- Carries a robot arm, its axis level, on two uprights.
- Datum: arm axis; x across, z up.
- Behind: 50 mm wide uprights at x = ±200. M10 screws come through them at z = ±150 and reach 20 mm beyond.
- In front: the arm's foot, 250 mm across, with an O-ring in its face. M8 screws from behind on a 160 mm square; 8 mm dowels at x = ±105.
- A frame seal, 372 x 298 mm outside, presses on the front.
- Behind the axis: a connector plate with six M5 screws on a 150 mm circle and an O-ring 135 x 2.5. Its fittings need a 128 mm passage.
- It is slid in sideways through a 22 mm slot.
- Loads: 800 N m crosswise, 400 N m about the axis.
- Front washed daily. 25 a year.

The slot allows 20 mm plate. Stainless 304 is laser-cut to 450 x 370 mm, flush with the uprights, then drilled, tapped and milled.

Only the middle 384 mm of the front is milled, to 19 mm. That gives both seals a flat face and leaves the full 20 mm, two diameters, for the M10 threads outside it. No nut or head then stands in front.

At 800 N m each upper foot screw pulls 800 / (2 x 0.16) = 2.5 kN, 120 mm inside the uprights. Above the bore, the 120 x 19 mm section sees 2,500 x 120 / 7,220 = 42 MPa.

The 130 mm bore passes the fittings and leaves a 2 mm land inside the rear O-ring groove. That groove is 1.9 mm deep and squeezes the ring by 24%. The M5 and dowel holes are blind, so they open no path for water.

CAD program (build123d, mm):

```python
"""Robot plate. The origin is on the arm's axis, in the rear face: x is across, y is up (the brief's z), and z runs forward."""

import math
from collections import namedtuple
from build123d import *

BEARER_X = 200
PLATE_W, PLATE_H, PLATE_STOCK, PLATE_T, PLATE_SEAT, PLATE_HOLE, PLATE_BOLT_Z = 450, 370, 20, 19, 384, 130, 150  # robot plate, milled flat between its bolts
PLATE_RING = 135
RING_CORD = 2.5
RING_GROOVE = (3.2, 1.9)
STOCK = 2.5
FOOT_SQUARE = 160
FOOT_DOWEL = 105
CONNECTOR_PITCH = 150
PITCH = {2.5: 0.45, 3: 0.5, 4: 0.7, 5: 0.8, 6: 1, 8: 1.25, 10: 1.5, 12: 1.75, 16: 2}
CLEARANCE = {3: 3.4, 4: 4.5, 5: 5.5, 6: 6.6, 8: 9, 10: 11}
UP, DOWN = (Align.CENTER, Align.CENTER, Align.MIN), (Align.CENTER, Align.CENTER, Align.MAX)
CUT = Mode.SUBTRACT
PX = (1, 0, 0)
PZ = (0, 0, 1)


def sin(a):
    return math.sin(math.radians(a))


def cos(a):
    return math.cos(math.radians(a))


def circle(d, n, start=0):
    return [(d / 2 * cos(start + k * 360 / n), d / 2 * sin(start + k * 360 / n)) for k in range(n)]


def corners(w, h, x=0, y=0):
    return [(x + a * w / 2, y + b * h / 2) for a in (-1, 1) for b in (-1, 1)]


def facet(origin, normal, across=None):
    """A plane that looks along the normal; its x is the piece's x, or z on faces that look along x."""
    return Plane(origin, x_dir=across or (PZ if abs(normal[0]) > 0.9 else PX), z_dir=normal)


def level(z, way=1):
    return facet((0, 0, z), (0, 0, way))


Cut = namedtuple("Cut", "kind plane spots d depth through head cored fit pitch", defaults=(False, None, 0, False, None))


def facing(plane, d, cored=0, spot=(0, 0)):
    """Takes the stock off above the plane, within a circle or a rectangle (w, h)."""
    return Cut("face", plane, [spot], d, 0, cored=cored)


def boring(plane, d, depth, cored=0, fit=False, spot=(0, 0), through=False):
    return Cut("bore", plane, [spot], d, depth, through, cored=cored, fit=fit)


def grooving(plane, bore):
    """The groove of an O-ring of that bore, in a flat face."""
    return Cut("groove", plane, [(0, 0)], bore + RING_CORD + RING_GROOVE[0], RING_GROOVE[1], cored=bore + RING_CORD - RING_GROOVE[0])


def drilling(plane, spots, d, depth, head=None, through=True):
    return Cut("drill", plane, spots, d, depth, through, head)


def tapping(plane, spots, m, depth, through=False, pitch=None):
    return Cut("tap", plane, spots, m, depth, through, pitch=pitch or PITCH[m])


def reaming(plane, spots, d, depth, through=False):
    return Cut("ream", plane, spots, d, depth, through)


def pilot_hole(cut):
    """Diameter and depth of the hole that is drilled ahead of a tap or reamer."""
    if cut.kind == "tap":
        return round(round((cut.d - cut.pitch) * 10 + 0.01) / 10, 1), cut.depth + 3 * cut.pitch
    return round(cut.d - 0.2, 1), cut.depth + 1


def machine(cuts):
    for cut in cuts:
        def at(z):
            return Locations(*[cut.plane.location * Pos(x, y, z) for x, y in cut.spots])
        with at(0):
            if cut.kind == "face" and isinstance(cut.d, tuple):
                Box(*cut.d, 2 * STOCK, align=UP, mode=CUT)
            elif cut.kind == "face":
                Cylinder(cut.d / 2, 2 * STOCK, align=UP, mode=CUT)
            elif cut.kind not in ("pocket", "groove"):
                Cylinder(cut.d / 2, cut.depth, align=DOWN, mode=CUT)
            if cut.head:
                Cylinder(cut.head[0] / 2, cut.head[1], align=DOWN, mode=CUT)
            if cut.fit:
                Cone(cut.d / 2, cut.d / 2 + 0.5, 0.5, align=DOWN, mode=CUT)  # lead-in
        if cut.kind == "pocket":
            with BuildSketch(cut.plane) as outline, Locations(*cut.spots):
                RectangleRounded(*cut.d)
            extrude(outline.sketch, amount=cut.depth, dir=-cut.plane.z_dir, mode=CUT)
        if cut.kind == "groove":
            turn([(cut.cored / 2, 0), (cut.cored / 2, -cut.depth), (cut.d / 2, -cut.depth), (cut.d / 2, 0)], cut.plane, CUT)
        if cut.kind == "drill" and not cut.through:
            with at(-cut.depth):
                Cone(0, cut.d / 2, 0.3 * cut.d, align=DOWN, mode=CUT)  # drill point
        if cut.kind in ("tap", "ream") and not cut.through:
            d, depth = pilot_hole(cut)
            with at(0):
                Cylinder(d / 2, depth, align=DOWN, mode=CUT)


def broken(profile):
    """A lathe profile of (radius, z), where a third number is a 45 degree chamfer on that corner."""
    points = []
    for before, here, after in zip(profile[-1:] + profile[:-1], profile, profile[1:] + profile[:1]):
        for other in (before, after) if len(here) > 2 else (None,):
            share = here[2] / math.dist(here[:2], other[:2]) if other else 0
            points.append(tuple(round(here[i] + share * ((other or here)[i] - here[i]), 4) for i in (0, 1)))
    return points


def turn(profile, on=Plane.XY, mode=Mode.ADD, blend=0):
    """Revolves a profile about the z axis of a plane. blend rounds the corners of a core that lie below that plane."""
    with BuildSketch(Plane(on.origin, on.x_dir, -on.y_dir)) as half:
        Polygon(*broken(profile), align=None)
        if blend:
            fillet([v for v in half.vertices() if v.X > 0 > v.Y > min(p[1] for p in profile)], blend)
    revolve(half.sketch, Axis(on.origin, on.z_dir), mode=mode)


def block(x0, x1, y0, y1, z0, z1, r=0, mode=Mode.ADD):
    """A block between faces, its upright edges rounded by r."""
    with BuildSketch(Plane.XY.offset(z0)) as plan, Locations(((x0 + x1) / 2, (y0 + y1) / 2)):
        RectangleRounded(x1 - x0, y1 - y0, r) if r else Rectangle(x1 - x0, y1 - y0)
    extrude(plan.sketch, amount=z1 - z0, dir=PZ, mode=mode)


FOOT_HOLES = corners(FOOT_SQUARE, FOOT_SQUARE)
CONNECTOR_SCREWS = circle(CONNECTOR_PITCH, 6)
ROBOT_PLATE, PLATE_R, PLATE_BOLTS = (PLATE_W, PLATE_H, PLATE_STOCK), 10, corners(2 * BEARER_X, 2 * PLATE_BOLT_Z)
ROBOT_PLATE_CUTS = [boring(level(PLATE_STOCK), PLATE_HOLE, PLATE_STOCK, through=True), tapping(level(PLATE_STOCK), PLATE_BOLTS, 10, PLATE_STOCK, True), facing(level(PLATE_T), (PLATE_SEAT, PLATE_H)),
                    drilling(level(PLATE_T), FOOT_HOLES, CLEARANCE[8], PLATE_T), reaming(level(PLATE_T), [(FOOT_DOWEL, 0), (-FOOT_DOWEL, 0)], 8, 11),
                    grooving(level(0, -1), PLATE_RING), tapping(level(0, -1), CONNECTOR_SCREWS, 5, 8)]
size = ROBOT_PLATE
r = PLATE_R
cuts = ROBOT_PLATE_CUTS

with BuildPart() as piece:
    block(-size[0] / 2, size[0] / 2, -size[1] / 2, size[1] / 2, 0, size[2], r)
    machine(cuts)

result = piece.part
```
